This plate closes the sealed chassis box of an outdoor robot from above. Datum: box centre, mm. The box is 606 x 304, corners cut 42 at 45 degrees; its flange, 20 wide, has M5 threads at y ±142, x ±45, ±120, ±190, ±252, and at x ±293, y ±33, ±100. A 172 x 210 battery centred at x -8, and its 70 x 254 clamp bar, leave upward through a hatch; a collar, 3 thick with 4 mm inner corners, is welded on the plate round it and presses into the foam seal of a lid. M8 posts stand at x ±129, ±205, y ±83, pulling 730 N per corner pair when carried. M4 brackets: (±159, ±118). Units hang below on M4 at (161, 44), (269, 44), (161, -45), (269, -45), (-122, 27), (-122, 63), (-116, -66), (-116, 6), (116, -61), (116, 1); a board on M3 at x -273, -149, y 26, 102. M25 x 1.5 glands: (±186, 0); M12 x 1.5 breather: (225, 0); M6 earth: (-112, -110). Rain, IP55. 200 a year.

Everything that this plate meets is flat, so it is one flat 5052-H32 sheet, cut by laser and tapped.

The thickness, 6 mm, comes from the threads and the posts. Units, board, glands and breather screw straight into the plate: M4 gets seven turns and the M25 x 1.5 glands get four, so no loose nuts are needed inside a closed box. Two posts at one corner pull 730 N. Across the 284 mm between the edge screws that bends the sheet by 34 N m, about 30 MPa over the 188 mm left beside the post holes.

The hatch is 194 x 256 mm with 4 mm corners. The clamp bar sets its width, with 1 mm to spare at each end, and the battery passes with 3 mm at its tighter end.

Posts and flange screws get plain clearance holes, 9 and 5.5 mm, because their threads are in the neighbours.

CAD program (CadQuery, mm):

```python
"""Deck."""

import cadquery as cq

CLEAR = {3: 3.4, 4: 4.5, 5: 5.5, 6: 6.6, 8: 9.0}
BOX_X, BOX_Y, BOX_FACET = 303, 152, 42
PLATE_T = 6
FLANGE_W = 20
DECK_EDGE_X, DECK_EDGE_Y, RAIL_SCREW_X = BOX_X - FLANGE_W / 2, BOX_Y - FLANGE_W / 2, 45
DECK_SCREWS = [(sx * x, sy * y) for x, y in ((120, DECK_EDGE_Y), (190, DECK_EDGE_Y), (252, DECK_EDGE_Y), (DECK_EDGE_X, 100), (DECK_EDGE_X, 33)) for sx in (-1, 1) for sy in (-1, 1)]
RAIL_SCREWS = [(sx * RAIL_SCREW_X, sy * DECK_EDGE_Y) for sy in (-1, 1) for sx in (-1, 1)]
HATCH_X = 97
HATCH_Y = 128
GLAND_X = 186
VENT_D = 12
DECK_VENT = (225, 0)
SWITCH_AT, SWITCH = (215, 44), (96, 44, 28)
RADIO_AT, RADIO = (215, -45), (96, 60, 26)
IMU_AT, IMU = (-122, 45), (24, 36, 22)
FUSE_AT, FUSE = (-116, -30), (60, 24, 24)
DIODE_AT, DIODE = (116, -30), (50, 24, 20)
EAR = 12
POWER_BOARD = (132, 84)
POWER_BOARD_AT = (-211, 64)
BOARD_INSET = 4
POST_W = 30
POST_X = (129, 205)
POST_Y = 83
RISER_SCREWS = [(POST_X[0] + POST_W / 2 + 15, y) for y in (-118, 118)]


def corners(x, y, at=(0, 0)):
    return [(at[0] + sx * x, at[1] + sy * y) for sx, sy in ((-1, -1), (1, -1), (1, 1), (-1, 1))]


def ears(at, size, turn=0):
    r = (size[0] + EAR) / 2
    x, y = (0, r) if turn == 90 else (r, 0)
    return [(at[0] + s * x, at[1] + s * y) for s in (-1, 1)]


def board_holes(size, at=(0, 0)):
    return corners(size[0] / 2 - BOARD_INSET, size[1] / 2 - BOARD_INSET, at)


POSTS = [(x, s * POST_Y) for x in POST_X for s in (-1, 1)]
HUNG_SCREWS = [p for unit in ((SWITCH_AT, SWITCH), (RADIO_AT, RADIO), (IMU_AT, IMU, 90), (FUSE_AT, FUSE, 90), (DIODE_AT, DIODE, 90)) for p in ears(*unit)]
STRAP_AT = (-112, -110)  # the deck's earth screw

hatch = (
    cq.Workplane("XY")
    .box(2 * HATCH_X, 2 * HATCH_Y, PLATE_T, centered=(True, True, False))
    .edges("|Z").fillet(4)
)

deck = (
    cq.Workplane("XY")
    .box(2 * BOX_X, 2 * BOX_Y, PLATE_T, centered=(True, True, False))
    .edges("|Z").chamfer(BOX_FACET)
    .edges("|Z").fillet(4)
    .cut(hatch)
    .faces(">Z").workplane(origin=(0, 0, PLATE_T))
    .pushPoints(DECK_SCREWS + RAIL_SCREWS).hole(CLEAR[5])
    .pushPoints([(s * x, y) for x, y in POSTS for s in (-1, 1)]).hole(CLEAR[8])
    .pushPoints([STRAP_AT]).hole(6)
    .pushPoints([(s * x, y) for x, y in RISER_SCREWS for s in (-1, 1)] + HUNG_SCREWS).hole(4)
    .pushPoints(board_holes(POWER_BOARD, POWER_BOARD_AT)).hole(3)
    .pushPoints([(-GLAND_X, 0), (GLAND_X, 0)]).hole(25)  # M25 x 1.5 glands
    .pushPoints([DECK_VENT]).hole(VENT_D)
)

result = deck
```
